A vehicle's arm turret has a welded floor of 40 mm plate and turns on a bought slewing ring. This part gives the ring a true face under that floor.

Measured from the slewing axis:
- Floor: flat underside with a 300 mm hole for hoses, which must stay open.
- Ring: its top land runs from 910 to 1,080 mm diameter and lies 20 mm below the floor.
- Ring threads: sixteen M20 on a 990 mm circle, the first at 11.25°. The bolts come down through the floor.
- Two 25 mm dowels on the same circle, at 0° and 180°.
- The ring tolerates 0.15 mm out of flat. Welding distorts the floor by more.
- Tilting moment: up to 410 kNm.

Two are built a year.

The floor cannot be flat after welding, so the face has to be cut afterwards. This ring is laser-cut from 25 mm S355, welded under the floor and then faced by 5 mm, which leaves the 20 mm that the gap asks for. Facing the whole floor instead would need a far larger cut.

The faced band runs from 890 to 1,100 mm diameter and so covers the slewing ring's whole land. Inside it a raw rim stays at full thickness, down to 810 mm. It has eight 6.6 mm holes for M6 screws, but the floor has no threads to match them: the plate is clamped for welding, and then its welds alone hold it. The rim stands 5 mm proud, but clears the slewing ring's 910 mm opening by 10 mm all round.

Sixteen 22 mm bolt holes and two dowel holes are made in line with the floor after facing. The dowel holes are reamed 0.02 mm under size to grip the dowels.

CAD program (CadQuery, mm):

```python
"""Platform seat, drawn upside down about the slewing axis: z = 0 lies against the floor, and the faced side is on top."""

from math import cos, radians, sin
import cadquery as cq


def polar(radius, angle):
    return radius * cos(radians(angle)), radius * sin(radians(angle))


def pitch_circle(diameter, count, first=0):
    return [polar(diameter / 2, first + 360 * k / count) for k in range(count)]


CLEAR = {3: 3.4, 4: 4.5, 6: 6.6, 8: 9, 10: 11, 12: 13.5, 16: 17.5, 20: 22, 24: 26, 36: 39}
DOWEL = 25
DOWEL_PRESS = 0.02
FACING, SEAT_RIM, SEAT_SCREWS = 5, 40, 8
UPPER_SEAT = (1100, 890, 20)
INNER_RING_BOLTS = pitch_circle(990, 16, 11.25)
INNER_DOWELS = pitch_circle(990, 2)


def faced_seat(outside, inside, thickness, bolt_hole, bolts, dowels):
    seat = (
        cq.Workplane("XY")
        .circle(outside / 2)
        .circle(inside / 2 - SEAT_RIM)
        .pushPoints(pitch_circle(inside - SEAT_RIM - 10, SEAT_SCREWS, 180 / SEAT_SCREWS))
        .circle(CLEAR[6] / 2)
        .pushPoints(bolts)
        .circle(bolt_hole / 2)
        .pushPoints(dowels)
        .circle((DOWEL - DOWEL_PRESS) / 2)
        .extrude(thickness + FACING)
    )
    facing = (
        cq.Workplane("XY")
        .workplane(offset=thickness)
        .circle(outside / 2)
        .circle(inside / 2)
        .extrude(FACING)
    )
    return seat.cut(facing)


result = faced_seat(*UPPER_SEAT, CLEAR[20], INNER_RING_BOLTS, INNER_DOWELS)
```
